Under an oil can's cap, one fitting joins the pump to the spout and houses the outlet valve's spring. Heights are from the cap's underside, on the pump's axis.

- Cap: 0.5 mm sheet with an 11 mm hole.
- Spout: an 11 mm bore that leans 48°. Its axis crosses the pump's at the cap's top face. The fitting should locate it.
- Piston: hangs from the fitting by an M8 × 1 stud 9 mm long, with a shoulder at −17 mm.
- Valve: a 5 mm ball on the stud's end, its centre at −7.2 mm when shut. A spring 3.8 mm across and 8.3 mm long presses on it from above. The ball needs at least 1.5 mm of lift and must never block the flow, for which 4 mm² is enough.
- Load: 70 N upward through the piston, and 10 bar inside.
- Room: 17 mm across, so that it clears the gasket and the neck.
- Mineral oil runs through it and splashes its outside. 50,000 a year are needed.

A stepped, hollow piece in this number is cheapest cold formed from wire. I use C10C steel, formed in three blows, then pierced and tapped. It stays bare and relies on the oil that runs through it and splashes it.

A flange 15.5 mm across and 1.5 mm thick is brazed under the cap, so the pump's push presses it on rather than off. Above it a dome of 5.4 mm radius enters the spout. Its centre lies where the two axes cross, and a ball fits a round bore at any lean, with 0.1 mm left for braze.

Below the cap the body is 11 mm across and 17 mm long. Its thread is 11 mm deep and takes the whole stud.

The spring sits in a 4.2 mm pocket that ends at a ledge round a 2.5 mm port. The pocket's mouth is narrower than the ball and stops it after 2.2 mm. Two flutes, 6.5 mm across and 2.5 mm wide, run along the pocket and keep about 5.5 mm² open past the ball. Ribs on the forming punch make them, so they need no cutting.

CAD program (CadQuery, mm):

```python
"""Boss. Its open lower end is at z = 0, so the cap's underside is at z = 17."""

from math import asin, cos, radians, sin, tan
import cadquery as cq

sheet = 0.5
solder_gap = 0.1
edge_break = 0.3
root_d = 12
drill_slope = tan(radians(31))
boss_d, boss_l, flange_d, flange_l = 11, 17, 15.5, 1.5
dome_r, dome_h, port_d = root_d / 2 - sheet - solder_gap, 4, 2.5  # the boss's dome fits the spout's bore and locates it
chamber_l, pocket_d, pocket_l = 12.5, 4.2, 20  # the mouth of the spring's pocket stops the outlet ball
flute_span, flute_w, flute_corner = 6.5, 2.5, 1  # two flutes along the pocket, which the ball can't block
pump_thread, pump_pitch, tapped_l = 8, 1, 11  # M8 x 1
core_d = pump_thread - pump_pitch
pocket_z = chamber_l + (core_d - pocket_d) / 2 * drill_slope

crown_z = boss_l + sheet
dome_angle = asin(dome_h / dome_r)

boss = (
    cq.Workplane("XZ")
    .moveTo(dome_r, crown_z)
    .threePointArc(
        (dome_r * cos(dome_angle / 2), crown_z + dome_r * sin(dome_angle / 2)),
        (dome_r * cos(dome_angle), crown_z + dome_h),
    )
    .polyline([(d / 2, z) for d, z in (
        (port_d, crown_z + dome_h), (port_d, pocket_l), (pocket_d, pocket_l), (pocket_d, pocket_z),
        (core_d, chamber_l), (core_d, tapped_l), (pump_thread, tapped_l), (pump_thread, 0), (boss_d - 2 * edge_break, 0),
        (boss_d, edge_break), (boss_d, boss_l - flange_l), (flange_d, boss_l - flange_l), (flange_d, boss_l), (2 * dome_r, boss_l))],
        includeCurrent=True)
    .close()
    .revolve(360, (0, 0, 0), (0, 1, 0))
)

flutes = (
    cq.Workplane("XY", origin=(0, 0, chamber_l))
    .rect(flute_span, flute_w)
    .extrude(pocket_l - chamber_l)
    .edges("|Z")
    .fillet(flute_corner)
)

result = boss.cut(flutes)
```
